This is the piece of canopy wall between a generator set's front door opening and its intake end, which is on the left seen from outside. It also carries the door. Measure from the opening's edge, on the wall's outer face, at the skid's top.

- Skid rail at 0 and roof at 890 up: M8 bolts at 60 and 180 from the opening, 20 in.
- End wall: 1.9 thick, outer face at 248. M8 bolts 40 in, at 60 and 830 up.
- Door: flush, 25 deep, about 10 kg. Its 16 mm seal wants a seat 20 wide and is squeezed to 12.
- Sill: fills the opening's lowest 110, with flanges 35 deep.
- Two hinges, 508 apart: M6 screws 25.5 from the opening, at 214, 278, 722 and 786 up. The door's middle is 268 from their pins.

It must keep out rain and survive lorry transport. Yearly need: 400.

Rail, roof and end wall can each bolt to a flange, so I fold it as a shallow pan from 1.9 mm DC01, which needs no press tool at 400 a year.

At the opening the sheet turns in 37, the door's 25 plus 12 for the squeezed seal, and then runs 20 into the opening as the seal's seat. At that depth the seat also passes behind the sill's 35 mm flanges.

Top and bottom flanges are 35 deep and take the bolts to roof and rail through 10 mm holes. The corner flange is 60 deep, for bolts 40 in. It stands at 246.1, so the end wall's 1.9 finishes at 248. The flanges stop short of the corners, which lets each one fold freely. But this leaves gaps 3.9 high at both ends of the return, the seat and the corner flange, under the roof and over the skid, and left open they would let rain in. So I have them filled with polyurethane sealant along their whole length, 37, 20 and 60, together with the notches 3.9 square that they leave in the skin's corners: at the foot once the panel is bolted to the rail, and at the top when the roof is on, before the door's seal covers the seat. Whoever lifts the roof off later must cut the sealant at the top and lay it anew.

The hinges sit beside the return, where the skin is stiffest. The door's weight pulls on each with 98 N x 268/508, or 52 N.

The part in OpenSCAD (millimetres):

```openscad
// Front narrow panel, lying on its outer face: x runs from the opening's edge
// to the end wall, y up from the skid's top, and z into the canopy.

$fn = 96;

SKIN = 1.9;
SKIN_R = 2;
BEND = SKIN + SKIN_R;
CLEAR_6 = 6.6;
CLEAR_8 = 9;
SKID_H = 180;
SILL_TOP = 290;
EAVES = 1070;
WALL_H = EAVES - SKID_H;
NARROW_W = 248;
FLANGE = 35;
BOLT_IN = 20;
CORNER_FLANGE = 60;
REBATE = FLANGE + SKIN_R;  // the seal's seat behind the skin
SEAL_LIP = 20;
NARROW_BOLTS = [60, 180];
END_BOLT_IN = 40;
END_BOLT_PITCH = 770;
DOOR_GAP = 3;
DOOR_Z = (EAVES + SILL_TOP) / 2;
HINGE_V = [-254, 254];
LEAF_SCREW = [27, 32];
HINGE_SCREWS_V = [for (v = HINGE_V, k = [-1, 1]) v + k * LEAF_SCREW[1]];

w = NARROW_W - SKIN;
eps = 0.1;

function about(middle, size) = [middle - size / 2, middle + size / 2];

// Arc in a square corner p; u and v point along its two sides.
function arc(p, u, v, r, steps = $fn / 4) =
    [for (i = [0:steps]) let (a = 90 * i / steps)
        p + r * ((1 - sin(a)) * u + (1 - cos(a)) * v)];

// Section of sheet with square bends. The points follow one face and the
// metal lies to their left; r is the inside radius.
module fold(points, t, r) {
    n = len(points) - 1;
    dirs = [for (i = [0:n - 1])
        (points[i + 1] - points[i]) / norm(points[i + 1] - points[i])];
    lefts = [for (d = dirs) [-d[1], d[0]]];
    face = [
        points[0],
        for (k = [1:n - 1])
            each arc(points[k], -dirs[k - 1], dirs[k],
                     cross(dirs[k - 1], dirs[k]) > 0 ? r + t : r),
        points[n]
    ];
    other = [
        points[0] + t * lefts[0],
        for (k = [1:n - 1])
            each arc(points[k] + t * (lefts[k - 1] + lefts[k]), -dirs[k - 1], dirs[k],
                     cross(dirs[k - 1], dirs[k]) > 0 ? r : r + t),
        points[n] + t * lefts[n - 1]
    ];
    polygon(concat(face, [for (i = [len(other) - 1:-1:0]) other[i]]));
}

difference() {
    union() {
        // Each fold stops BEND short of the corners; sealant fills the gaps at assembly.
        translate([0, WALL_H - BEND, 0])
            rotate([90, 0, 0])
                linear_extrude(WALL_H - 2 * BEND)
                    fold([[-SEAL_LIP, REBATE], [0, REBATE], [0, 0], [w, 0], [w, CORNER_FLANGE]],
                         SKIN, SKIN_R);
        translate([BEND, 0, 0])
            rotate([90, 0, 90])
                linear_extrude(w - 2 * BEND)
                    fold([[0, FLANGE], [0, 0], [WALL_H, 0], [WALL_H, FLANGE]], SKIN, SKIN_R);
    }

    for (u = NARROW_BOLTS)
        translate([u, -eps, BOLT_IN])
            rotate([-90, 0, 0])
                cylinder(d = CLEAR_8 + 1, h = WALL_H + 2 * eps);

    for (v = about(WALL_H / 2, END_BOLT_PITCH))
        translate([w - SKIN - eps, v, END_BOLT_IN])
            rotate([0, 90, 0])
                cylinder(d = CLEAR_8, h = SKIN + 2 * eps);

    for (v = HINGE_SCREWS_V)
        translate([LEAF_SCREW[0] - DOOR_GAP / 2, DOOR_Z - SKID_H + v, -eps])
            cylinder(d = CLEAR_6, h = SKIN + 2 * eps);
}
```
